A gearmotor on a robot's leg turns a large nylon wheel through teeth inside its rim, and this is the small gear on the motor's shaft. The ring has 187 teeth of module 1.25, 20° pressure angle, and its centre is 104.4 mm from the shaft. With the leg's front face as zero, the ring's teeth run from 4 to 12 mm, and the wheel's spokes pass at 13 mm. The shaft is 3 mm in diameter with a flat 1 mm from its axis, and ends at 7 mm. Torque is 22 N mm working and 86 N mm at stall, in both directions. The rim flexes, so its teeth move by up to 0.9 mm, away from the gear. It runs dry, and eight are needed each year.

Centre distance and ring fix the gear at 20 teeth, 25 mm on the pitch circle. At stall the teeth carry 86 / 12.5 = 7 N, so strength isn't the problem; holding on to a 3 mm shaft is.

That settles the layout. A hub 11 mm across and 4.6 mm long sits next to the leg, where the shaft is. An M3 set screw through its 4 mm wall bears on the flat and drives both ways. 6061-T6 holds that thread; printed plastic would wear loose.

The blank and its 3.02 mm bore are turned in one chucking, and the teeth are hobbed on that bore so that they run true. They are 6 mm wide, from 5 to 11 mm, so they stay 1 mm inside each end of the ring's teeth and 2 mm from the spokes. Full-depth teeth keep the mesh engaged while the rim flexes.

CAD program (FreeCAD, mm):

```python
"""Pinion. Drives the rim; a set screw bears on the flat of the N20's 3 mm shaft.
z = 0 is the hub's end, 0.4 mm in front of the leg's face; z runs away from the leg."""

import math
import FreeCAD as App
import Part
from FreeCAD import Vector

LEAD_IN = 0.5
MODULE = 1.25
PRESSURE = 20
PINION_TEETH = 20
PINION_BACKLASH = 0.1
PINION_W = 6
PINION_HUB_D = 11
PINION_HUB_L = 4.6
PINION_BORE = 3.02
SET_SCREW_D = 3


def polar(r, degrees):
    return Vector(r * math.cos(math.radians(degrees)), r * math.sin(math.radians(degrees)), 0)


def half_tooth(teeth, r, thinning):
    """Half the angle that an involute tooth takes up at radius r, in degrees."""
    pitch_r, alpha = MODULE * teeth / 2, math.radians(PRESSURE)
    beta = math.acos(min(pitch_r * math.cos(alpha) / r, 1))
    return math.degrees((math.pi * MODULE / 2 - thinning) / 2 / pitch_r + math.tan(alpha) - alpha - math.tan(beta) + beta)


def gear_outline(teeth, root_r, tip_r, thinning):
    """An involute gear with a tooth on +x. Its flanks are arcs"""
    start_r = max(root_r, MODULE * teeth / 2 * math.cos(math.radians(PRESSURE)))
    mid_r = (start_r + tip_r) / 2
    edges = []
    for i in range(teeth):
        def at(r, side, tooth=i):
            return polar(r, 360 * tooth / teeth + side * half_tooth(teeth, r, thinning))
        edges.append(Part.LineSegment(at(root_r, -1), at(start_r, -1)).toShape())
        edges.append(Part.Arc(at(start_r, -1), at(mid_r, -1), at(tip_r, -1)).toShape())
        edges.append(Part.LineSegment(at(tip_r, -1), at(tip_r, 1)).toShape())
        edges.append(Part.Arc(at(tip_r, 1), at(mid_r, 1), at(start_r, 1)).toShape())
        edges.append(Part.LineSegment(at(start_r, 1), at(root_r, 1)).toShape())
        edges.append(Part.LineSegment(at(root_r, 1), at(root_r, -1, i + 1)).toShape())
    return Part.Face(Part.Wire(edges))


pitch_r = MODULE * PINION_TEETH / 2
teeth = gear_outline(PINION_TEETH, pitch_r - 1.25 * MODULE, pitch_r + MODULE, PINION_BACKLASH)
teeth.translate(Vector(0, 0, PINION_HUB_L))

pinion = Part.makeCylinder(PINION_HUB_D / 2, PINION_HUB_L)
pinion = pinion.fuse(teeth.extrude(Vector(0, 0, PINION_W))).removeSplitter()
pinion = pinion.cut(Part.makeCylinder(PINION_BORE / 2, PINION_HUB_L + PINION_W + 2, Vector(0, 0, -1)))
pinion = pinion.cut(Part.makeCone(PINION_BORE / 2 + LEAD_IN / 2, PINION_BORE / 2, LEAD_IN / 2))
pinion = pinion.cut(Part.makeCylinder(SET_SCREW_D / 2, PINION_HUB_D, Vector(0, 0, PINION_HUB_L / 2), Vector(1, 0, 0)))

result = pinion.removeSplitter()
Part.show(result)
```
